Needed: 200,000 a year of the housing that holds a key lock and guides the release button at the left end of a server bezel.

Datum: the lock's axis and the chassis front; x toward the rack's centre, z toward the aisle.

- Bezel bar: an opening 26 mm wide from x −18 to a 9 mm radius end at x 9. Its face falls outward by 12° and lies at z 23.9 on the axis. Bosses for M2.5 screws end at (−3, ±16), z 13.
- Lock: M12 barrel, 10.5 mm over its flats, 10 mm long; head 14 × 2 mm seated at z 18; 14 mm nut behind.
- Slider: 20.6 mm wide, top at z 15.3. Its button, 14 × 2.8 mm, rests with its outer face at x −16.5 and moves 4.5 mm inward. A finger must reach it from the end.
- Latch cover: lies behind at z 11.6, with 2.5 mm holes at (3, ±16). It must stay aligned against a 4 N spring until screwed on.

The key may be turned with 0.3 N m. The visible pocket is black; static must pass from lock to screws.

The static path decides the material: it runs from the lock through the housing to the screws, and plastic would break it. The barrel's flats press on the floor with 300 / (2 × 1.94) = 77 N each, about 21 MPa at the edge, which zinc bears easily. So the housing is die-cast zinc, painted black, with ears and back left bare for contact.

The floor is 2.5 mm thick, with a flatted hole 0.1 mm larger than the barrel. Round it stands a pocket with walls 1.5 mm thick at the foot, which thin toward the rim with their draft and are trimmed to the slope of the bar's face. A 17 mm notch in the outer end lets a finger reach the button, whose slot is 14.4 mm wide; the slot's outer end is the button's stop.

Under the floor runs an open channel for the slider. Two ears, 1.4 mm thick, are clamped between the bosses and the cover, and two tapered dowels hold the cover until it is screwed on. Every wall drafts toward front or back, save the ears' edges and screw holes, which are straight for only 1.4 mm, so the die needs no slide.

The part in CadQuery (millimetres):

```python
"""Latch housing."""

from math import cos, radians, sin, tan
import cadquery as cq

LENGTH, HEIGHT = 442, 42
FACE = 33.5
DRAFT, CORE_DRAFT, ROOT_R = 1, 2, 0.5
CREASE_X = 158
FACET = 12
POCKET_X, POCKET_W, POCKET_R = -194, 26, 9
SKIN, PLATE, PLAY, INSERT_W = 1.6, 2, 0.2, 37.8
CLEAR_D = 2.8
BOSS_Z = 13
NOSE_TOP = 7.5
LOCK_X = -203
LOCK_D = 12
LOCK_FLATS = 10.5
POCKET_FLOOR, FLOOR_T, LATCH_WALL = 18, 2.5, 1.4
BUTTON_X = -16.5
BUTTON_W = 14
BUTTON_T = 2.8
NOTCH_W, NOTCH_Z = 17, 17.5  # the finger's way to the button, through the pocket's end wall
STROKE = 4.5
SLIDER_TAIL = 11
LATCH_SCREWS, EAR_START, EAR_L = [(-3, -16), (-3, 16)], -7.5, 13.5
DOWELS, DOWEL_D = [(3, -16), (3, 16)], 2.4  # they hold the cover against the spring until it is screwed on
END = LENGTH / 2
FLOOR_BACK = POCKET_FLOOR - FLOOR_T
COVER_TOP = BOSS_Z - LATCH_WALL


def rise(run, angle):
    return run * tan(radians(angle))


def level(z):
    return cq.Workplane("XY", origin=(0, 0, z))


def strip(z, start, end, width, radius=0):
    """A rectangle along x, with two round corners at its end."""
    side = width / 2
    if not radius:
        return level(z).polyline([(start, -side), (end, -side), (end, side), (start, side)]).close()
    return (
        level(z)
        .moveTo(start, -side)
        .lineTo(end - radius, -side)
        .tangentArcPoint((radius, radius))
        .lineTo(end, side - radius)
        .tangentArcPoint((-radius, radius))
        .lineTo(start, side)
        .close()
    )


def opening(floor, start, end, width, radius=0):
    """A strip with its size at the floor, widening up to the face."""
    grow = rise(FACE - floor, CORE_DRAFT)
    top = strip(FACE, start - grow, end + grow, width + 2 * grow, radius and radius + grow)
    return top.extrude(floor - FACE, taper=CORE_DRAFT)


def double_d(diameter, flats):
    """The lock's hole, widening from the floor's back up to the face."""
    depth = FACE - FLOOR_BACK
    cone = cq.Solid.makeCone(
        diameter / 2, diameter / 2 + rise(depth, CORE_DRAFT), depth, pnt=cq.Vector(0, 0, FLOOR_BACK)
    )
    return opening(FLOOR_BACK, -diameter, diameter, flats).intersect(cq.Workplane(obj=cone))


def latch_ears():
    screws = level(COVER_TOP).pushPoints(LATCH_SCREWS).circle(CLEAR_D / 2).extrude(LATCH_WALL)
    return (
        cq.Workplane("XY", origin=(EAR_START + EAR_L / 2, 0, COVER_TOP))
        .rect(EAR_L, INSERT_W)
        .extrude(LATCH_WALL)
        .edges("|Z")
        .fillet(2)
        .cut(screws)
    )


def housing_channel():
    """The way in which the slider runs, under the pocket's floor."""
    return (
        strip(COVER_TOP, -HEIGHT, HEIGHT, POCKET_W - 2 * SKIN)
        .extrude(FLOOR_BACK - COVER_TOP, taper=CORE_DRAFT)
        .faces(">Z")
        .edges()
        .fillet(ROOT_R)
    )


start, end, rim = -END - LOCK_X, POCKET_X - LOCK_X, LATCH_WALL + PLAY
stop = BUTTON_X + rise(FLOOR_BACK - NOSE_TOP, DRAFT)  # the button rests here

lean = radians(FACET)
facet_plane = cq.Plane(
    origin=(-CREASE_X - LOCK_X, 0, FACE), xDir=(cos(lean), 0, sin(lean)), normal=(-sin(lean), 0, cos(lean))
)
housing = strip(COVER_TOP, start, end, POCKET_W, POCKET_R).extrude(FACE - COVER_TOP, taper=DRAFT)
housing = housing.cut(cq.Workplane(facet_plane).rect(LENGTH, LENGTH).extrude(HEIGHT))

# the roof over the slider's tail, with a fillet where its top meets the pocket's wall
tail = strip(COVER_TOP, 0, SLIDER_TAIL, POCKET_W - 2 * ROOT_R, 1).extrude(POCKET_FLOOR - COVER_TOP, taper=DRAFT)
housing = (
    housing.union(tail)
    .edges(cq.selectors.BoxSelector((0, -12, POCKET_FLOOR - 0.1), (10, 12, POCKET_FLOOR + 0.1)))
    .fillet(PLAY * 2)
)

# the ears, with a fillet where their top meets the walls
housing = (
    housing.union(latch_ears())
    .edges(cq.selectors.BoxSelector((-8, -13.5, BOSS_Z - 0.1), (7, 13.5, BOSS_Z + 0.1)))
    .fillet(PLAY * 2)
)

for x, y in DOWELS:
    dowel = cq.Solid.makeCone(DOWEL_D / 2 - PLAY, DOWEL_D / 2, PLATE, pnt=cq.Vector(x, y, COVER_TOP - PLATE))
    housing = housing.union(cq.Workplane(obj=dowel))

pocket = opening(POCKET_FLOOR, stop + PLAY / 2, end - rim, POCKET_W - 2 * rim, POCKET_R - rim)
notch = opening(NOTCH_Z, 2 * start, stop + STROKE, NOTCH_W, 1)
for plan in (pocket, notch):
    housing = housing.cut(plan.faces("<Z").edges().fillet(ROOT_R))

housing = housing.cut(housing_channel())
# the flats keep the lock's barrel from turning
housing = housing.cut(double_d(LOCK_D + PLAY / 2, LOCK_FLATS + PLAY / 2))
housing = housing.cut(
    opening(FLOOR_BACK, stop, stop + BUTTON_T + STROKE + PLAY, BUTTON_W + 2 * PLAY, ROOT_R)
)

result = housing
```
